- Thumb lever that locks a block plane's blade by lifting the cap above it.
- Datum: the rivet's axis and the blade's bed.
- It turns on a 4 mm rivet and rests on a 10 mm collar, 4 mm above the bed.
- Above it the cap has a round recess, 21 mm across, with its roof 6.6 mm up. In the roof are two opposite round-bottomed tracks, 3 mm in radius, 6.5 mm from the axis, rising 4.2 mm a turn. Their floor is 6.8 mm up where the lever locks.
- The handle must rise through a curved window between radii of 9.3 and 15.5 mm, and swing 40° each way.
- Outside, it must clear the cap's side walls, 11 mm high and 15.8 mm from the centreline, and a screw head 10.7 mm high whose centre is 29.5 mm from the axis.
- Thumb force 40 N for 300 N of lift; 50 N at worst.
- Damp, handled daily. 20,000 a year.

One 1.5 mm sheet can do it all if it is cranked. The hub lies flat under the cap, the neck climbs at 80° through the window, and a second bend of 70° lays the thumb pad almost flat above the walls. Both bends have an inner radius of 2.25 mm, 1.5 times the thickness.

Two domes pressed up from the hub ride the tracks. They stand 1.3 mm high with a radius of 2.8 mm, slightly tighter than the track, so they run on its floor. The hub is 20 × 15 mm and turns inside the 21 mm recess.

The pad is 10.5 mm across, dished, and 19.7 mm from the axis. At a friction of 0.15, 300 N of lift takes 36 N there; dry, at 0.2, it takes 45 N, over the aim.

The domes slide under load, so I use 16MnCr5, formed soft, then case hardened and nickel plated.

The model, in CadQuery:

```python
"""Cam lever. The rivet's axis is z, and z = 0 is the lever's underside, 4 mm above the bed."""

from math import radians
import cadquery as cq

LEVER_T = 1.5
CAM_NECK = 6
THUMB_AT, THUMB_D, SPOON_D, SPOON_DEPTH = 23.6, 10.5, 8, 0.7
CAM_BENDS = [(9, 80, 1.5 * LEVER_T, 0.43), (15.2, -70, 1.5 * LEVER_T, 0.43)]
CAM_HUB_L, CAM_HUB_W, DOME_AT, DOME_R, DOME_H = 20, 15, 6.5, 2.8, 1.3
RIVET_D = 4
RIVET_PLAY = 0.2


def arc_radius(chord, rise):
    return (chord * chord / 4 + rise * rise) / (2 * rise)


def allowance(bend, t):
    _, angle, r, k = bend
    return radians(abs(angle)) * (r + k * t)


def bent(bend, t):
    """How a bend moves all that lies beyond it."""
    start, angle, r, _ = bend
    centre = cq.Vector(start, 0, t + r if angle > 0 else -r)
    turn = cq.Location((0, 0, 0), (0, 1, 0), -angle)
    return cq.Location(centre) * turn * cq.Location(-centre) * cq.Location((-allowance(bend, t), 0, 0))


def folded(blank, t, bends):
    """A sheet piece from its blank, leg by leg. Each bend crosses the neck, square to x."""
    place, x = cq.Location(), -50
    sheet = cq.Workplane()
    for bend in [*bends, (200, 0, 0, 0)]:
        start, angle, r, _ = bend
        strip = cq.Workplane().box(start - x, 100, t, centered=(False, True, False)).translate((x, 0, 0))
        sheet = sheet.union(blank.intersect(strip).val().moved(place))
        if angle:
            axis = ((0, t + r), (-1, t + r)) if angle > 0 else ((0, -r), (1, -r))
            curve = (
                cq.Workplane("YZ", origin=(start, 0, 0))
                .moveTo(0, t / 2)
                .rect(CAM_NECK, t)
                .revolve(abs(angle), *axis)
            )
            sheet = sheet.union(curve.val().moved(place))
            place, x = place * bent(bend, t), start + allowance(bend, t)
    return sheet


def cam_lever_blank():
    neck = cq.Workplane().box(THUMB_AT, CAM_NECK, LEVER_T, centered=(False, True, False))
    thumb = cq.Workplane().center(THUMB_AT, 0).circle(THUMB_D / 2).extrude(LEVER_T)
    return (
        cq.Workplane()
        .slot2D(CAM_HUB_L, CAM_HUB_W, 90)
        .extrude(LEVER_T)
        .union(neck)
        .union(thumb)
        .edges("|Z")
        .filter(lambda e: abs(abs(e.Center().y) - CAM_NECK / 2) < 0.01)
        .fillet(1)
        .faces(">Z")
        .workplane(origin=(0, 0, 0))
        .hole(RIVET_D + RIVET_PLAY)
    )


def cap(r, rise):
    """The top of a ball, its flat side on z = 0."""
    above = cq.Workplane().box(4 * r, 4 * r, 2 * r, centered=(True, True, False))
    return cq.Workplane(origin=(0, 0, rise - r)).sphere(r).intersect(above).val()


blank = cam_lever_blank()

spoon_r, pad = arc_radius(SPOON_D, SPOON_DEPTH), bent(CAM_BENDS[0], LEVER_T) * bent(CAM_BENDS[1], LEVER_T)
domes = [(cq.Location((0, side * DOME_AT, 0)), DOME_R, DOME_H) for side in (1, -1)]
spoon = (pad * cq.Location((THUMB_AT, 0, LEVER_T), (1, 0, 0), 180), spoon_r + LEVER_T, SPOON_DEPTH)

lever = folded(blank, LEVER_T, CAM_BENDS)
for place, r, rise in [*domes, spoon]:
    lever = lever.union(cap(r, rise).moved(place * cq.Location((0, 0, LEVER_T))))
    lever = lever.cut(cap(r - LEVER_T, rise).moved(place))

result = lever
```
